Please design the ring nut that sets the contact force in a small ultrasonic motor. We build 6,000 motors a year.

The nut runs on a stainless shaft with an M14 x 0.5 thread, 4.4 mm long. It presses on a wave spring of 15 x 18 mm, free length 3.6, which must give 180 N at 3.0 mm. With the spring at that length, the nut's lower face lies 0.6 mm above the start of the thread. Three motor screws at radius 17 are reached past the nut through 5.2 mm holes, and these must stay open. The nut turns with the shaft in a dry, sealed housing. It is set once at assembly, with a tool from above, and then secured with thread locker.

Setting the force finely matters more than strength here. The spring's rate is 180 / 0.6 = 300 N/mm, so a turn of the 0.5 mm thread changes the force by 150 N, and a twelfth of a turn by 12.5 N.

I turn the nut from C360 brass bar. It cuts a clean fine thread and does not gall on the stainless shaft.

It is 3.5 mm high, which gives seven threads and fits the 4.4 mm on the shaft. Thread shear is about 180 / (π × 14 × 3.5 / 2) = 2.3 MPa. The outside is 24 mm: wide enough to cover the spring, and 2.4 mm short of the access holes, whose inner edges lie at radius 14.4.

Flats would be awkward to reach from above, so two 2 mm holes at radius 9.7 take a pin spanner. They go right through and are simple to drill. Both outer edges are chamfered 0.3.

The model, in FreeCAD:

```python
"""Motor nut."""

import FreeCAD as App
import Part
from FreeCAD import Vector

MOTOR_NUT_H = 3.5
# A section's corner points, with its chamfers worked in.
MOTOR_NUT = [
    (7, 0),
    (12 - 0.3, 0),
    (12, 0.3),
    (12, MOTOR_NUT_H - 0.3),
    (12 - 0.3, MOTOR_NUT_H),
    (7, MOTOR_NUT_H),
]
MOTOR_NUT_HOLES = [(9.7, 0), (-9.7, 0)]
DOWN = Vector(0, 0, -1)

points = [Vector(r, 0, z) for r, z in MOTOR_NUT]
half = Part.Face(Part.makePolygon(points + points[:1]))
piece = half.revolve(Vector(0, 0, 0), Vector(0, 0, 1), 360)

tools = [Part.makeCylinder(2 / 2, MOTOR_NUT_H, Vector(x, y, MOTOR_NUT_H), DOWN) for x, y in MOTOR_NUT_HOLES]

result = piece.cut(tools)
Part.show(result)
```
